Three line sensors hang under a robot car's circuit board, and their faces must sit at a fixed height above the floor. Four identical pieces, stacked, fill the 20 mm between the board's underside and the sensors' tops. Design that piece; we need 20,000 a year.

Datum: the middle sensor's centre. The sensors stand at x = -10, 0 and 10, each 5.8 wide and 10 long in y. Each has four straight leads, 0.8 mm thick, at y = ±1.1 and ±3.3. The leads run through the whole stack and are soldered above it.

Under the board, solder tails limit the room to y = -6.5 on one side and push-in pins to y = 6 on the other; sideways it is free to x = ±20. The load is only the sensors' weight, about 0.4 g each, and knocks from the floor side. Indoor use.

Four pieces for 20 mm means 5 mm each, a common sheet thickness, so I cut a plain rectangle from clear acrylic by laser. No mould is needed for so simple a shape.

The outline is 25.6 x 10. That backs the three sensors over almost their whole 25.8 span and exactly their length, so a knock goes into the stack and not into the leads.

The twelve holes are 1 mm, which gives the 0.8 leads 0.1 all round; they must pass four pieces in line. They are drilled after cutting, because a laser leaves so narrow a hole tapered through 5 mm. Between neighbouring holes 1.2 mm of acrylic remains. The piece is the same either way up and either way round, so it cannot be threaded on wrongly.

The part in CadQuery (millimetres):

```python
"""Sensor spacer."""

import cadquery as cq

LINE_XS = (10, 0, -10)
LINE_LEAD_PITCH = 2.2
SPACER_W = 25.6
SPACER_L = 10
SPACER_T = 5
LEAD_HOLE = 1


def row(count, pitch):
    """Places along x, the first at +x."""
    return [((count - 1) * pitch / 2 - k * pitch, 0) for k in range(count)]


LINE_LEADS = [(0, y) for y, _ in row(4, LINE_LEAD_PITCH)]
SPACER_HOLES = [(x + u, v) for x in LINE_XS for u, v in LINE_LEADS]

spacer = (
    cq.Workplane("XY")
    .box(SPACER_W, SPACER_L, SPACER_T, centered=(True, True, False))
    .faces(">Z")
    .workplane()
    .pushPoints(SPACER_HOLES)
    .hole(LEAD_HOLE)
)

result = spacer
```
